Four long poles under a small helicopter keep pupils from tipping it over. They lie under a base plate of thin sheet. This part joins their inner ends, so that a load on one tip does not bend the sheet. Datum: the middle of the plate's underside, x along the machine.

- Poles: 18 mm outside, 15 mm inside, 1,010 mm long, axes 9 mm below the plate and at 38° to x. The front pair's axes meet at x = 22.3, the rear pair's at x = -22.3. Each pole begins 31.8 mm from that point.
- An M4 screw comes down through plate and pole, 35 mm from the pole's inner end.
- A 4.2 mm tapping screw also holds each pole to the plate, 181 mm from the pole's inner end, at (±190, ±131).
- Bolt heads, 8.5 mm across and 5 mm high, hang under the plate at (8, 0) and (-38, 40).
- Load: 60 N upward on any one tip.
- Room: 18 mm between plate and ground.
- Ten a year.

A tip load of 60 N reaches the pole's inner end as 60 × 1.01 = 61 N m, and that decides the material.

The part is an X with four spigots that slide into the poles, cut by laser from 10 mm plate. A spigot of 11 x 10 mm measures 14.9 mm over its corners, which just fits the 15 mm bore. Its section modulus is 183 mm³, so it sees 330 MPa at the pole's mouth. 6061-T6 would yield at that; 7075-T6 holds to about 480 MPa.

The spigots are 70 mm long. The M4 thread crosses each one halfway along, where only half the moment is left: 30 N m on 117 mm³, or 260 MPa. Behind the poles the arms widen to 18 mm and meet in a middle bar 30 mm wide.

An 11 mm hole gives room to the bolt head at (8, 0); the other head lies clear between the arms. Everything is flat, so after the laser only the four threads remain to be cut and the spigots' long edges to be filed. Plate and laser can each be 0.1 mm over size, and the corners then measure 15.01 mm; so the edges are filed until each spigot slides into its pole.

The part in CadQuery (millimetres):

```python
"""Pole spider. x and y run from the middle of the plate; z = 0 is the spider's own underside, 14 mm below the plate's."""

import math
import cadquery as cq

POLE_ANGLE = 38
POLE_SCREWS = (35, 181)  # from the inner end
SPIDER_T, SPIDER_ROOT, SPIDER_SPIGOT, SPIDER_REACH = 10, 18, 11, 70
BASE_CORNER = (190, 131)  # the outer screw of each pole
BASE_STUDS = ((8, 0), (-38, 40))


def polar(r, degrees):
    return r * math.cos(math.radians(degrees)), r * math.sin(math.radians(degrees))


def outline(points, thickness):
    """A polygon; a third number rounds that corner."""
    body = cq.Workplane("XY").polyline([p[:2] for p in points]).close().extrude(thickness)
    for x, y, r in (p for p in points if len(p) == 3):
        body = body.edges(cq.selectors.NearestToPointSelector((x, y, thickness / 2))).fillet(r)
    return body


def pole_screws(sx, sy):
    inward = polar(POLE_SCREWS[1] - POLE_SCREWS[0], POLE_ANGLE)
    return [(sx * (BASE_CORNER[0] - k * inward[0]), sy * (BASE_CORNER[1] - k * inward[1])) for k in (1, 0)]


fork = BASE_CORNER[0] - BASE_CORNER[1] / math.tan(math.radians(POLE_ANGLE))
seat = BASE_CORNER[1] / math.sin(math.radians(POLE_ANGLE)) - POLE_SCREWS[1]
half = [(0, SPIDER_ROOT / 2), (seat - 5, SPIDER_ROOT / 2, 2), (seat - 0.5, SPIDER_SPIGOT / 2, 1), (seat + SPIDER_REACH, SPIDER_SPIGOT / 2, 2)]
arm = outline([(p[0], -p[1], *p[2:]) for p in half] + half[::-1], SPIDER_T)

part = cq.Workplane("XY").rect(2 * fork + SPIDER_ROOT, 30).extrude(SPIDER_T)
for x, angle in ((fork, POLE_ANGLE), (fork, -POLE_ANGLE), (-fork, 180 + POLE_ANGLE), (-fork, 180 - POLE_ANGLE)):
    part = part.union(arm.rotate((0, 0, 0), (0, 0, 1), angle).translate((x, 0, 0)))

result = (
    part.faces(">Z")
    .workplane(origin=(0, 0, SPIDER_T))
    .pushPoints([BASE_STUDS[0]])
    .hole(11)  # room for a stud's head
    .pushPoints([pole_screws(sx, sy)[0] for sx in (-1, 1) for sy in (-1, 1)])
    .hole(4)
)
```
